Please design the hand nut that clamps a turnable spray tip onto a nozzle barrel. The datum is the barrel's front face, with rearward distances negative.

The barrel carries an M18 x 1.5 outside thread from -21 to -11.5 mm. Ahead of the thread it is plain, 15.5 mm across falling to 15.1 mm. Behind it, a shoulder faces forward at -24.5 mm; the barrel is 23.4 mm across there, bevelled to 20.8 mm at the shoulder. The tip has a flange 15.2 mm across and 2 mm thick lying on the datum. Its nose, 13 mm across, must stick out far enough to be gripped; it ends at +11 mm.

Wet, soapy fingers slacken and tighten the nut often. A blocked tip pushes forward with 36 N. The nut should look like a continuation of the barrel. Our moulds have no unscrewing cores. Volume is 200,000 a year.

Polypropylene stands detergent and is ample for 36 N on an 18 mm thread. With no unscrewing core, the nut is moulded along its axis and the thread is tapped afterwards from the rear. About 9 mm of thread engages, or six turns.

The front lip is 2.5 mm thick with a 13.4 mm opening, so it passes the nose and bears on the flange. The recess behind it is 15.5 mm across. The rear edge stops 0.6 mm short of the barrel's shoulder, so the nut clamps the tip before it can touch there.

Outside, it runs from 23.4 mm at the back to 20 mm at the front, carrying on the barrel's line. The lip ends at +4.5 mm and leaves 6.5 mm of nose to hold. Ten shallow flutes give wet fingers a grip. They run out toward the front, so they draw from the mould, and leave about 1.5 mm of wall over the thread.

The part in FreeCAD (millimetres):

```python
"""Nozzle nut. Its axis is z, which runs forward; the datum, the barrel's front face, lies at z = 90.5 (SPIGOT_END)."""

import math
import FreeCAD as App
import Part
from FreeCAD import Vector

FLANGE_T = 2
NOZZLE_R = 12
BARREL_END = 66
NUT_END = 95
TIP_R = 6.5
FLUTES = 10
SPIGOT_END = 90.5
NUT_THREAD = dict(d=18, pitch=1.5, start=79, end=69.5, tapped=15)  # M18 x 1.5, cut after moulding
AXIS = Vector(0, 0, 1)


def tan(degrees):
    return math.tan(math.radians(degrees))


def outline(*points):
    """A polygon; a third number rounds a corner."""
    corners = [Vector(p[0], 0, p[1]) for p in points]
    edges = []
    last = corners[0]  # the first corner is always sharp
    for i in range(1, len(points)):
        corner = corners[i]
        if len(points[i]) == 3:
            radius = points[i][2]
            back = (corners[i - 1] - corner).normalize()
            ahead = (corners[(i + 1) % len(corners)] - corner).normalize()
            half = back.getAngle(ahead) / 2
            reach = radius / math.tan(half)
            start, end = corner + back * reach, corner + ahead * reach
            middle = corner + (back + ahead).normalize() * (radius / math.sin(half) - radius)
            edges.append(Part.makeLine(last, start))
            edges.append(Part.Arc(start, middle, end).toShape())
            last = end
        else:
            edges.append(Part.makeLine(last, corner))
            last = corner
    edges.append(Part.makeLine(last, corners[0]))
    return Part.Face(Part.Wire(edges))


def turned(*points):
    """Revolves (radius, height) points about z."""
    return outline(*points).revolve(Vector(0, 0, 0), AXIS, 360)


def flutes(body, start, end, floor, width):
    """Grip flutes that run out toward the front."""
    def section(r, w, z):
        corners = [(r, -w), (r + 3, -w - 1), (r + 3, w + 1), (r, w), (r, -w)]
        return Part.makePolygon([Vector(x, y, z) for x, y in corners])

    flute = Part.makeLoft([
        section(floor, width / 2, start),
        section(floor - (end - start) * tan(1.5), width / 2 + 0.5, end),
    ], True, True)
    for i in range(FLUTES):
        body = body.cut(flute.rotated(Vector(0, 0, 0), AXIS, 18 + i * 360 / FLUTES))
    return body


rear, major, minor = BARREL_END + 0.6, NUT_THREAD["d"] / 2, (NUT_THREAD["d"] - NUT_THREAD["pitch"]) / 2
tapped, lip = rear + NUT_THREAD["tapped"], SPIGOT_END + FLANGE_T
nut = turned(
    (major + 0.3, rear), (NOZZLE_R - 0.8, rear), (NOZZLE_R - 0.3, rear + 0.6), (NOZZLE_R - 0.6, rear + 15, 150),
    (10, NUT_END, 0.8), (TIP_R + 0.2, NUT_END), (TIP_R + 0.2, lip),
    (7.75, lip), (7.88, tapped + 3.2), (minor, tapped + 3), (minor, tapped), (major, tapped),
    (major, NUT_THREAD["end"] + 0.5), (major + 0.25, NUT_THREAD["end"] + 0.5),
)
nut = nut.rotated(Vector(0, 0, 0), AXIS, 18)  # puts the seam in a flute, so that no land is split
nut = flutes(nut, rear + 6, NUT_END, NOZZLE_R - 1.3, 3)

result = nut
Part.show(result)
```
